- Lifting rotor that hangs under a motor at the end of a drone's arm, in the wash of another rotor 96 mm above it.
- Turns anticlockwise seen from above, at up to 3,670 rpm, and should give 7 N there. The motor peaks at 0.19 N m.
- Datum: hub centre, x along the blades, seen from above.
- Its upper face seats on a flat bracket, 24 × 18 mm. A 4 mm shaft end passes through the centre, with two M2.5 screws at x ±6. A 22 × 14 mm clamping plate lies underneath.
- A pin head, 2.8 mm across and 1 mm high, stands on the bracket at (3, 5.2). It must keep a rotor of the other hand from seating.
- The arm's underside is 39 mm above the hub's middle. The next rotor's axis is 470 mm away.
- Dry weather, full sun. Crews break rotors and carry spares.
- 400 a year, plus spares.

Four hundred a year plus spares pays for an injection mould, and every rotor then comes out alike. Glass-filled polypropylene is light, which keeps the pull on the hub low, and tough enough for handling. It must be a black grade stabilised against ultraviolet: plain polypropylene turns brittle in full sun, and a brittle blade can break off in flight.

The rotor has two blades and is 381 mm across, 89 mm clear of its neighbour. The chord is widest, about 51 mm, at a quarter of the radius, and the pitch falls from 25° there toward the tip.

Half the thrust at 70% of the radius bends that section with 3.5 × 87 = 305 N mm. As a flat strip 51 × 1.6 mm it would see about 14 MPa, against roughly 70 for the material. The blade thins to 0.85 mm at the tip and grows into the 4.2 mm hub without a step.

Two pockets in the upper face, at (3, 5.2) and (−3, −5.2), clear the pin either way round. Turned upside down, the rotor meets the pin and will not seat.

The model, in build123d:

```python
"""Lower rotor."""

import math
from build123d import *

GLUE = 0.1  # here only the shaft's play in its hole; the rotor is not glued
M25_CLEAR = 2.9
SHAFT_D = 4
ROTOR_SCREWS = [(-6, 0), (6, 0)]
HUB_L, HUB_W, HUB_T = 24, 16, 4.2
KEY_AT = (3, 5.2)
KEY_POCKET = (3.2, 1.3)
LOWER_D = 381
BLADE_EDGE = 0.5
BLADE_WIDEST = 46
AEROFOIL = (0.55, 1.65, 0.55)  # Bezier heights of the thickness from the nose on; it is greatest at a third of the chord
LOWER_HAND = 1
BLADE = [  # radius (beyond BLADE_WIDEST it is scaled to the rotor's diameter), leading edge, trailing edge, their heights, thickness, camber, and how much of the hub's oblong is left in the section
    (HUB_L / 2, HUB_W / 2, HUB_W / 2, 0, 0, HUB_T, 0, 1), (20, 8.4, 11, 0, -3, 3.8, 0.2, 0.65), (28, 10, 21, 0.3, -11, 2.6, 1, 0.2), (37, 12, 31, 0.4, -19, 1.8, 2.2, 0),
    (46, 12.5, 34, 0.4, -21.5, 1.6, 2.8, 0), (58, 12, 30.5, 0.4, -18, 1.55, 2.6, 0), (75, 11.5, 24.5, 0.4, -12.5, 1.5, 2.1, 0), (100, 10.5, 19.5, 0.3, -7.6, 1.4, 1.6, 0),
    (130, 9.5, 15, 0.2, -4.8, 1.25, 1.2, 0), (165, 8, 11, 0.2, -2.8, 1.05, 0.8, 0), (193, 6.5, 8, 0.2, -1.7, 0.9, 0.5, 0), (203, 4, 6, 0.2, -1.1, 0.85, 0.3, 0)]


def even(rows, count):
    """Rows at even steps of the radius, on curves that pass through the given ones and never overshoot them; they leave the first one level."""
    steps = [b[0] - a[0] for a, b in zip(rows, rows[1:])]
    rates = [[(v - u) / h for u, v in zip(a, b)] for a, b, h in zip(rows, rows[1:], steps)]
    slopes = [[1] + [0] * (len(rows[0]) - 1), *([2 * p * q / (p + q) if p * q > 0 else 0 for p, q in zip(a, b)] for a, b in zip(rates, rates[1:])), rates[-1]]
    out = []
    for i in range(count):
        s, k = i * sum(steps) / (count - 1), 0
        while k < len(steps) - 1 and s > steps[k]:
            s, k = s - steps[k], k + 1
        t, h = s / steps[k], steps[k]
        out.append([(1 + 2 * t) * (1 - t) ** 2 * a + t * (1 - t) ** 2 * h * p + t * t * (3 - 2 * t) * b + t * t * (t - 1) * h * q for a, b, p, q in zip(rows[k], rows[k + 1], slopes[k], slopes[k + 1])])
    return out


def blade_rows(diameter):
    stretch = (diameter / 2 - BLADE_WIDEST) / (BLADE[-1][0] - BLADE_WIDEST)
    return even([(r if r <= BLADE_WIDEST else BLADE_WIDEST + (r - BLADE_WIDEST) * stretch, *rest) for r, *rest in BLADE], 28)


def blade_point(row, t, hand):
    """The point at t of the chord on a section's mean line; hand 1 turns anticlockwise."""
    r, lead, trail, z_lead, z_trail, _, camber, _ = row
    return Vector(r, hand * (lead - t * (lead + trail)), z_lead + t * (z_trail - z_lead) + 4 * camber * t * (1 - t))


def blade_section(row, hand):
    """An aerofoil with a round nose and a thin trailing edge, which fills out to the hub's oblong near the root."""
    _, lead, trail, z_lead, z_trail, thick, _, oblong = row
    chord = math.hypot(lead + trail, z_lead - z_trail)
    heights = [h + oblong * (thick - h) for h in (*[share * thick for share in AEROFOIL], BLADE_EDGE)]
    halves = [Vector(0, 0, h / 2 * chord / (lead + trail)) for h in heights]
    nose, tail = ((0.65 - 0.55 * oblong) * h / chord for h in heights[::3])
    start, middle, end = (blade_point(row, t, hand) for t in (0.75 * nose, (1 + 0.75 * (nose - tail)) / 2, 1 - 0.75 * tail))
    bow = middle * 2 - (start + end) / 2
    mean = [start, (start + bow * 2) / 3, (end + bow * 2) / 3, end]
    upper, lower = ([p + half * face for p, half in zip(mean, halves)] for face in (1, -1))
    ahead, behind = blade_point(row, -0.25 * nose, hand) - start, blade_point(row, 1 + 0.25 * tail, hand) - end
    return Wire([Edge.make_bezier(*upper), Edge.make_bezier(upper[3], upper[3] + behind, lower[3] + behind, lower[3]),
                 Edge.make_bezier(*lower[::-1]), Edge.make_bezier(lower[0], lower[0] + ahead, upper[0] + ahead, upper[0])])


KEY_POCKETS = [(s * KEY_AT[0], s * KEY_AT[1]) for s in (1, -1)]
diameter = LOWER_D
hand = LOWER_HAND
seat = 1

wires = [blade_section(row, hand) for row in blade_rows(diameter)]
with BuildPart() as prop:
    extrude(Face(wires[0]), HUB_L, dir=(-1, 0, 0))
    with PolarLocations(0, 2):
        add(Solid.make_loft(wires))
    Hole((SHAFT_D + GLUE) / 2)
    with Locations(*ROTOR_SCREWS):
        Hole(M25_CLEAR / 2)
    with Locations(*[(x, y, seat * HUB_T / 2) for x, y in KEY_POCKETS]):
        Cylinder(KEY_POCKET[0] / 2, 2 * KEY_POCKET[1], mode=Mode.SUBTRACT)

result = prop.part
```
